A switch box hangs on a busway by four of these clamps. Each is drawn toward the box by an M6 bolt through a 3 mm shelf and pulls on the busway's turned-back side, a 2 mm sheet edge. With the bolt's axis as datum, the sheet lies from 0 to 2 mm outboard, and its edge is 39 mm beyond the shelf's underside. The bolt reaches 17 mm beyond that underside.

To release the box, bolt and clamp slide 13 mm outboard, and the clamp must then pass the busway completely. It sits between two shelf legs 38 mm apart. The pull is 2 kN, set once at fitting, indoors. The yearly need is 4,800.

The clamp has to reach round the sheet's edge and pull in line with the bolt. A hook bent from 6 mm S235 plate does this in one piece, tapped M6 and zinc plated.

The toe slopes up by 15° behind the edge, so tightening pulls the hook further in instead of letting it slip off. It reaches 11.3 mm inboard of the busway's outer face, so the 13 mm slide clears it by 1.7 mm. The top flange hangs 4 mm below the shelf, which leaves travel for tightening.

The web's middle stands 16 mm outboard of the pull. At 32 mm wide its stress is 2000 × 16 / (32 × 6² / 6) + 2000 / 192 = 177 MPa, below the 235 MPa yield. The same width leaves 3 mm to each shelf leg, so the legs keep the clamp from turning with its bolt.

The model, in build123d:

```python
"""Clamp. A hook whose toe rises behind the busway's edge; its bolt, in line with that edge, draws it up with 2 kN. Slid out, it clears the housing.

X runs outboard from the bolt's axis. Z = 0 is the top of the clamp, 4 mm below the shelf's underside."""

from math import cos, radians, tan
from build123d import *

PLATE = 3
M6 = 6
BACK = 50  # level of the busway's front, where the box's back lies; SHELF is measured from the same zero
BUSWAY_EDGE = 20
SHELF = BACK + 22
CLAMP_DRAW = 4
CLAMP_T = 6
CLAMP_W = 32
CLAMP_HOOK = 15


def bent(plane, points, t, start, end, r=None):
    """A strip bent along a centre line in a plane, from start to end across it; inside radius r, or t."""
    path = [Vector(p) for p in points]
    ways = [(b - a).normalized() for a, b in zip(path, path[1:])]
    with BuildPart() as strip:
        with BuildSketch(plane.offset(start)):
            for side in (Side.LEFT, Side.RIGHT):
                with BuildLine():
                    at = path[0]
                    for corner, before, after in zip(path[1:], ways, ways[1:]):
                        setback = ((r or t) + t / 2) * tan(radians(before.get_angle(after)) / 2)
                        Line(at, corner - before * setback)
                        at = corner + after * setback
                        TangentArc(corner - before * setback, at, tangent=before)
                    Line(at, path[-1])
                    offset(amount=t / 2, side=side)
                make_face()
        extrude(amount=end - start, dir=plane.z_dir)
    return strip.part


m, web, tip, toe, slope = CLAMP_T / 2, 16, -10, -8.5, tan(radians(CLAMP_HOOK))
edge = BACK - BUSWAY_EDGE - SHELF + PLATE + CLAMP_DRAW - m / cos(radians(CLAMP_HOOK))
with BuildPart() as clamp:
    add(bent(Plane.XZ, [(tip, -m), (web, -m), *[(x, edge - x * slope) for x in (web, toe)]], CLAMP_T, -CLAMP_W / 2, CLAMP_W / 2))
    Hole(M6 / 2, CLAMP_T)

result = clamp.part
```
